Design the outer closure of a robot's wheel hub. It keeps grease in for life and floor dust out, and turns with the hub at up to 143 rpm. It carries no torque.

Take the hub's outer end face as datum:

- The hub's bore is 120 mm, ground, 16 deep.
- Eight M4 threads, 9 deep, lie on a 131 mm circle.
- Inside, gears sweep a 109 mm circle up to 2 mm below the face. Three shaft ends, 30 mm off the axis, spin in place and rise 1 mm above it.
- The wheel's steel ring, with a 142 mm bore, is pushed on over the hub from outside after the closure is in place, and must come off again without opening the gears.

Temperature 5 to 40 °C. We need 300 a year.

With no torque to carry, aluminium 6061-T6 is enough. The cover is round, so it is turned in two chuckings, drilled and anodised.

The outside is 141 mm, so the wheel's ring passes over it with 0.5 mm a side. The flange is 5 mm thick, with eight 4.5 mm holes.

A spigot of 119.94 mm centres it in the hub, 8 mm deep. Its inside is 112 mm, which clears the gears by about 1.4 mm a side. The spigot carries a groove 2.8 wide with a 116.8 mm floor for a 2 mm O-ring. The gap to the bore is 1.6 mm, so the ring is squeezed by 20 percent; 2.4 mm of metal stays behind the groove.

The middle is a 4 mm disc, raised so that its inner face stands 3 mm above the hub's face. That leaves 2 mm over the shaft ends.

The part in OpenSCAD (millimetres):

```openscad
// Hub cover. Z runs outward along the wheel's axis, and the hub's outer end face lies at z = 88.

$fn = 256;
eps = 0.01;

CLEAR_4 = 4.5;
EDGE = 0.5;  // lead-in on turned corners
HUB_D = 142;
HUB_END = 88;
HUB_MOUTH = 120;
COVER_PCD = 131;
COVER_T = 5;
COVER_TOP = 95;
COVER_SPIGOT = 8;
COVER_SCREWS = 8;

// for a 2 mm O-ring: diameter, from, to
GROOVE_D = HUB_MOUTH - 3.2;
GROOVE_LOW = HUB_END - 5.4;
GROOVE_HIGH = HUB_END - 2.6;

// The half section of the cover, to revolve about Z.
module cover_section() {
    bore_r = (HUB_MOUTH - 8) / 2;
    spigot_r = (HUB_MOUTH - 0.06) / 2;
    flange_r = (HUB_D - 1) / 2;
    spigot_z = HUB_END - COVER_SPIGOT;
    flange_z = HUB_END + COVER_T;

    polygon([
        [0, COVER_TOP - 4],
        [bore_r, COVER_TOP - 4],
        [bore_r, spigot_z + EDGE],
        [bore_r + EDGE, spigot_z],
        [spigot_r - EDGE, spigot_z],
        [spigot_r, spigot_z + EDGE],
        [spigot_r, HUB_END],
        [flange_r - EDGE, HUB_END],
        [flange_r, HUB_END + EDGE],
        [flange_r, flange_z - EDGE],
        [flange_r - EDGE, flange_z],
        [HUB_MOUTH / 2, flange_z],
        [HUB_MOUTH / 2 - 2, COVER_TOP],
        [0, COVER_TOP]
    ]);
}

module hub_cover() {
    difference() {
        rotate_extrude()
            difference() {
                cover_section();
                translate([GROOVE_D / 2, GROOVE_LOW])
                    square([(HUB_D - GROOVE_D) / 2, GROOVE_HIGH - GROOVE_LOW]);
            }

        for (k = [0 : COVER_SCREWS - 1])
            rotate([0, 0, 22.5 + 360 * k / COVER_SCREWS])
                translate([COVER_PCD / 2, 0, HUB_END - eps])
                    cylinder(d = CLEAR_4, h = COVER_T + 2 * eps);
    }
}

hub_cover();
```
